The sideways slide of a radiotherapy couch has open long sides. Each needs a cover that keeps fingers and spills away from the rails. Heights are from the underside of the slide's aluminium plate.

- The plate's edge is flat, 15 mm thick and straight; the cover can be fixed to it.
- End sheets stand 1,166 mm apart, inner face to inner face.
- Below, a fixed apron ends at −75 mm. The slide passes over it, 250 mm each way.
- Above, the skirt of the upper slide has its lower edge at +44 mm and moves lengthwise, by up to 990 mm.
- Rail carriages stand 71 mm in from the plate's edge and rise to +45 mm.
- The cover is wiped daily with disinfectant and gets knocks from staff.
- It must come off for service with the couch in place.
- 800 a year.

This is a long, light guard with two moving neighbours, so straightness matters more than strength. I take 2 mm aluminium sheet, laser-cut and bent once, then painted. It needs no forming tool at 800 a year.

The wall is 113 mm high, from −72 to +41 mm. That leaves 3 mm to the apron below and 3 mm to the skirt above, too little for a finger.

Below, that holds only with the slide in the middle. Run out to one side, the slide overhangs the apron by up to 250 mm and is open from below. A finger hooked up behind the wall is then sheared against the apron as the slide comes back. This cover can't guard that: the slide must move only while someone at the couch watches this edge and holds the control. I ask the designer of the couch's controls for a hold-to-run control at the couch, which stops the slide when it is let go. The wall carries a warning label that says to watch this edge.

The top turns inward as a 70 mm flange. It covers the strip beside the rail carriages from above and stiffens a wall 1,164 mm long. The 520 mm between the two flanges is left to the upper slide, and lies open where that has run out. As the upper slide comes back, its lower edge passes 29 mm over the plate and its rails only 14 mm, so a hand left in the opening is crushed. This cover can't guard that either: the upper slide too must move only while someone at the couch watches the opening and holds the control. I ask for the same hold-to-run control there, and the flange carries a warning label. Both labels have their print under a clear film, for the daily wiping. The flange's edge ends 3 mm short of the rail carriages. The inside bend radius is 3 mm.

Three 4.5 mm holes, 520 mm apart, take M4 button screws into the plate's edge at mid-thickness. They are reached from outside, so the cover comes off sideways without touching the slide. The hole pattern is symmetrical, so one piece fits either side. The holes lie 79.5 mm above the lower edge, at mid-length and 520 mm to each side.

The cover is 1,164 mm long, which leaves 1 mm at each end. At 1,166 mm it would fill the whole room between the end sheets, and bind there once it is painted.

The model, in build123d:

```python
"""Slide side cover, drawn standing on its end.

z runs along the slide and x outward from the slide's middle. y is the height over the cover's lower edge, so the plate's underside is at y = 72.
"""

import functools
from collections import defaultdict
from build123d import *

SLIDE_HALF, SLIDE_L, SHEET_T, BEND_R = 330, 1170, 2, 3
HOUSING_Z = (703, 816)
CROSS_Z, SLIDE_PLATE_T = 775, 15  # underside and thickness of the slide's plate
END_GAP = 1  # to each end sheet, so that the painted cover doesn't bind
UP = (0, 0, 1)
HOLES = defaultdict(dict)  # each piece's drilled holes


def turned(*profile):
    """A solid of revolution about z from (radius, z) points."""
    with BuildPart() as part:
        with BuildSketch(Plane.XZ):
            with BuildLine():
                Polyline(*profile, close=True)
            make_face()
        revolve(axis=Axis.Z)
    return part.part


@functools.cache
def hole_form(d, depth, tap, tap_depth, countersink):
    mouth, air = (tap or d) / 2, 0.01
    wall = [(0, -air), *([(countersink / 2 + air, -air), (mouth, countersink / 2 - mouth)] if countersink else [(mouth, -air)])]
    if tap and tap_depth < depth:
        return turned(*wall, (mouth, tap_depth), (d / 2, tap_depth), (d / 2, depth), (0, depth + 0.3 * d))
    return turned(*wall, (mouth, depth), (0, depth))


def drill_holes(piece):
    """Cuts the piece's hole series out of the part that is being built."""
    forms = [Plane(h["at"], z_dir=h["along"]) * hole_form(h["d"], h["depth"], h["tap"], h["tap_depth"], h["countersink"]) for h in HOLES[piece].values()]
    if forms:
        add(forms, mode=Mode.SUBTRACT)


MIDDLE = SHEET_T / 2
HOUSING_LINE = [(SLIDE_HALF - MIDDLE, 0), (SLIDE_HALF - MIDDLE, HOUSING_Z[1] - HOUSING_Z[0] - MIDDLE), (SLIDE_HALF - 70, HOUSING_Z[1] - HOUSING_Z[0] - MIDDLE)]
piece = "Slide side cover"
line = HOUSING_LINE
length = SLIDE_L - 2 * (SHEET_T + END_GAP)
for k, z in enumerate((-520, 0, 520)):  # M4 button screws into the plate's edge, at mid-thickness
    HOLES[piece][k] = {"at": (SLIDE_HALF, CROSS_Z + SLIDE_PLATE_T / 2 - HOUSING_Z[0], length / 2 + z), "along": (-1, 0, 0),
                       "d": 4.5, "depth": SHEET_T + 1, "tap": 0, "tap_depth": 0, "countersink": 0}

with BuildPart() as part:
    with BuildSketch():
        with BuildLine():
            FilletPolyline(*line, radius=BEND_R + SHEET_T / 2)
        trace(line_width=SHEET_T)
    extrude(amount=length, dir=UP)
    drill_holes(piece)

result = part.part
```
